- Child lock of a spray gun: pushed across the gun by thumb or finger, it blocks or frees the trigger and stays where it is put.
- Guides: a 6.2 mm hole in each side of the gun, slightly wider toward the middle. Seen from the muzzle, their inner ends lie 4.9 mm right and 2.4 mm left of the mid-plane, their outer ends 16 mm from it.
- Trigger: a tail 4 mm thick, centred on the mid-plane. Its edge is an arc of 7.25 mm radius about the bolt's axis and moves toward that axis when the trigger is pulled.
- A 100 N squeeze on the trigger puts about 270 N on the bolt.
- Rain, spray, grit. 50,000 a year.

The trigger's tail has to meet something solid in one position and nothing in the other. A 14 mm collar on a 6 mm bolt does that: it sits beside the tail when free and slides into its plane when locked, 0.25 mm from the arc. It then covers about half of the tail's thickness.

The collar is 2.5 mm thick in a 7.3 mm space between the guides, so the guides themselves stop it after 4.8 mm. The bolt is 37.8 mm long. One end always stands 5.3 mm out of the gun and the other 0.5 mm, which shows the state and gives the finger something to push.

An O-ring in a 4 mm groove rubs in the left guide over the whole travel and keeps the bolt set, without a spring or a detent.

The guides are narrowest at their outer ends, so the bolt bears there, 32 mm apart. At 270 N it bends at about 110 MPa in the groove, half the yield of stainless 304, which also resists the wet. Cold heading forms the collar, the groove is turned, and the bolt is blackened.

The model, in CadQuery:

```python
"""Trigger lock."""

import cadquery as cq

THIN = 2.5
LOCK_D = 6
LOCK_COLLAR = 14


def groove(d, root, start, width):
    return [(d, start), (root, start), (root, start + width), (d, start + width)]


TAIL_HALF = 2
LOCK_REST, LOCK_GROOVE, LOCK_END = TAIL_HALF + 0.4, (4, -8.7, 2.2), 16.5
LOCK_TRAVEL = 2 * LOCK_REST
LOCK = [
    (LOCK_D - 1.6, -LOCK_END),
    (LOCK_D, 0.8 - LOCK_END),
    *groove(LOCK_D, *LOCK_GROOVE),
    *groove(LOCK_D, LOCK_COLLAR, LOCK_REST, THIN),
    (LOCK_D, LOCK_END + LOCK_TRAVEL - 0.8),
    (LOCK_D - 1.6, LOCK_END + LOCK_TRAVEL),
]

result = (
    cq.Workplane("XZ")
    .moveTo(0, -LOCK_END)
    .polyline([(d / 2, z) for d, z in LOCK], includeCurrent=True)
    .lineTo(0, LOCK_END + LOCK_TRAVEL)
    .close()
    .revolve(360, (0, 0), (0, 1))
)
```
